The front and floor of a winch and switch box, 300 a year, close the space between two side frames against splashes. Two lower rails have inner faces 410 mm apart and outer faces 450 mm apart. Their tops are the datum and lie level with the floor; matching top rails span 158 to 178 mm above. The box is 125 mm deep. A drum, 75 mm over its flanges and 140 mm long, enters from below, with its axis 79 mm behind the front face. Beside it, 112 mm off centre, a gearbox stands on four M6 screws, 54 mm apart in depth and 34 mm across, and brings in 25 N m about the drum's axis. A cover laps over the rear edge. At each front corner an aluminium angle laps over the cover and lies flat on the front, up to 157 mm above the datum. A welded bay stands over the drum's opening and keeps the wet ropes from the electrics; a plate closes it from below, on two 4.2 mm tapping screws. The floor also takes six M4 screws for a power supply, switchgear and an end switch, four M3 pillars for a circuit board, two 4.2 mm tapping screws for a pump, and an M12 cable gland. The front takes an M4 earth stud. The program gives their places.

Front and floor in one sheet leave no seam where water collects. I cut it by laser from 2 mm DC01 and bend it twice: a 180 mm front, a 125 mm floor and a 30 mm lip at the rear.

The gearbox sets the thickness. Its 25 N m over 54 mm is 460 N on a pair of screws, or 230 N each, pulling on the floor.

The drum's opening is 77 × 144 mm, which gives 2 mm over the flanges and 4 mm over the length. Only 7.5 mm of floor is left behind it, so the upturned lip stiffens that edge, and the cover can lap over it.

The floor fits between the rails. On the front, ears reach out over the lower rails to the full 450 mm and up to the undersides of the top rails, 158 mm above the datum. If they stopped level with the corner angles, at 157 mm, a slot of 1 × 20 mm above each ear would be open to splashes. The weld to the top rail runs the ear's full width and seals the joint before the coat goes on. It is laid from behind, since a bead in front would hold the corner angle off the ear. A small relief beside the front bend lets it fold, and the weld to the rail fills it. All the holes come from the same laser cut. Powder coat follows the welding.

The part in CadQuery (millimetres):

```python
"""Tray.

x runs from front to rear, y across from the middle, z up from the ground.
The front face lies at x = 195, the tops of the lower rails at z = 777.
"""

import cadquery as cq

SIDES = (-1, 1)  # near, far
CLEAR = {3: 3.4, 4: 4.5, 6: 6.6, 8: 9, 12: 13}  # clearance holes
PILOT = 3.3  # for 4.2 tapping screws
LENGTH, WIDTH, TOP = 320, 450, 955
POST = 20
LOWER_RAIL_TOP = 777
BOX_X, TRAY_T, TRAY_LIP = 195, 2, 30
UNDER_TOP_RAIL = TOP - POST  # the ears reach up to it, and are welded there
FLOOR = LOWER_RAIL_TOP
TRAY_EARTH_AT = (7, 938)
DRUM_X = 274
DRUM_FLANGE = 75
BAY_L = 144
BAY_OPENING = DRUM_FLANGE + 2
ROPE_PLATE_SCREWS = 164
GEARBOX_Y = 112
GEARBOX_FEET = (54, 34)
END_SWITCH_Y = -98
END_SWITCH_T = 26
END_SWITCH_SCREWS = 36
FOOT_HOLE = 20
SUPPLY_X = 200
SUPPLY_Y = -22
SUPPLY_FEET = 100
DIN_X = 247
DIN_Y = -164
DIN_SCREWS = 50
BOARD_AT = (248, 175)
BOARD_HOLES = (85, 47)
PUMP_AT, PUMP_SCREWS = (262, 166), 54
GLAND_AT, GLAND_D = (305, 174), 12


def grid(w, h, x=0, y=0):
    return [(x + i * w / 2, y + j * h / 2) for i in SIDES for j in SIDES]


INNER_Y = WIDTH / 2 - POST
GEARBOX_SCREWS = grid(*GEARBOX_FEET, DRUM_X, GEARBOX_Y)
SUPPLY_SCREWS = [(SUPPLY_X + FOOT_HOLE, SUPPLY_Y + s * SUPPLY_FEET / 2) for s in SIDES]
DIN_FOOT_SCREWS = [(DIN_X - FOOT_HOLE, DIN_Y + s * DIN_SCREWS / 2) for s in SIDES]
PUMP_SCREW_AT = [(PUMP_AT[0] + s * PUMP_SCREWS / 2, PUMP_AT[1]) for s in SIDES]
BOARD_SCREWS = grid(*BOARD_HOLES, *BOARD_AT)
END_SWITCH_FEET = [(DRUM_X + s * END_SWITCH_SCREWS / 2, END_SWITCH_Y - END_SWITCH_T / 2) for s in SIDES]
FLOOR_SCREWS = SUPPLY_SCREWS + DIN_FOOT_SCREWS + END_SWITCH_FEET
ROPE_PLATE_SCREW_AT = [(DRUM_X, s * ROPE_PLATE_SCREWS / 2) for s in SIDES]
UNDER_FLOOR = FLOOR - TRAY_T
TRAY_SECTION = [
    (BOX_X, TOP),
    (BOX_X, UNDER_FLOOR),
    (LENGTH, UNDER_FLOOR),
    (LENGTH, UNDER_FLOOR + TRAY_LIP),
    (LENGTH - TRAY_T, UNDER_FLOOR + TRAY_LIP),
    (LENGTH - TRAY_T, FLOOR),
    (BOX_X + TRAY_T, FLOOR),
    (BOX_X + TRAY_T, TOP),
]
TRAY_RELIEF = (2, 3)  # beside the front bend; the weld to the rail fills it

# Sheet bent at a radius of one thickness
tray = (
    cq.Workplane("XZ")
    .polyline(TRAY_SECTION)
    .close()
    .extrude(INNER_Y, both=True)
    .edges("|Y and >>Z[1]")
    .fillet(TRAY_T)
    .edges("|Y and <Z")
    .fillet(2 * TRAY_T)
)

for s in SIDES:  # ears that close the front between the rails
    ear = (
        cq.Workplane("YZ", origin=(BOX_X, 0, 0))
        .polyline([
            (s * INNER_Y, FLOOR + TRAY_RELIEF[1]),
            (s * INNER_Y, UNDER_TOP_RAIL),
            (s * (INNER_Y + POST), UNDER_TOP_RAIL),
            (s * (INNER_Y + POST), FLOOR),
            (s * (INNER_Y + TRAY_RELIEF[0]), FLOOR),
            (s * (INNER_Y + TRAY_RELIEF[0]), FLOOR + TRAY_RELIEF[1]),
        ])
        .close()
        .extrude(TRAY_T)
    )
    tray = tray.union(ear)

# the drum goes into its bay from below
bay = (
    cq.Workplane("XY", origin=(DRUM_X, 0, UNDER_FLOOR))
    .rect(BAY_OPENING, BAY_L)
    .extrude(TRAY_T)
    .edges("|Z")
    .fillet(2)
)
tray = tray.cut(bay)

for d, places in ((CLEAR[6], GEARBOX_SCREWS), (CLEAR[4], FLOOR_SCREWS), (PILOT, PUMP_SCREW_AT + ROPE_PLATE_SCREW_AT),
                  (CLEAR[3], BOARD_SCREWS), (GLAND_D + 0.3, [GLAND_AT])):
    holes = cq.Workplane("XY", origin=(0, 0, UNDER_FLOOR)).pushPoints(places).circle(d / 2).extrude(TRAY_T)
    tray = tray.cut(holes)

earth_hole = (
    cq.Workplane("YZ", origin=(BOX_X, 0, 0))
    .pushPoints([TRAY_EARTH_AT])
    .circle(CLEAR[4] / 2)
    .extrude(TRAY_T)
)
tray = tray.cut(earth_hole)

result = tray
```
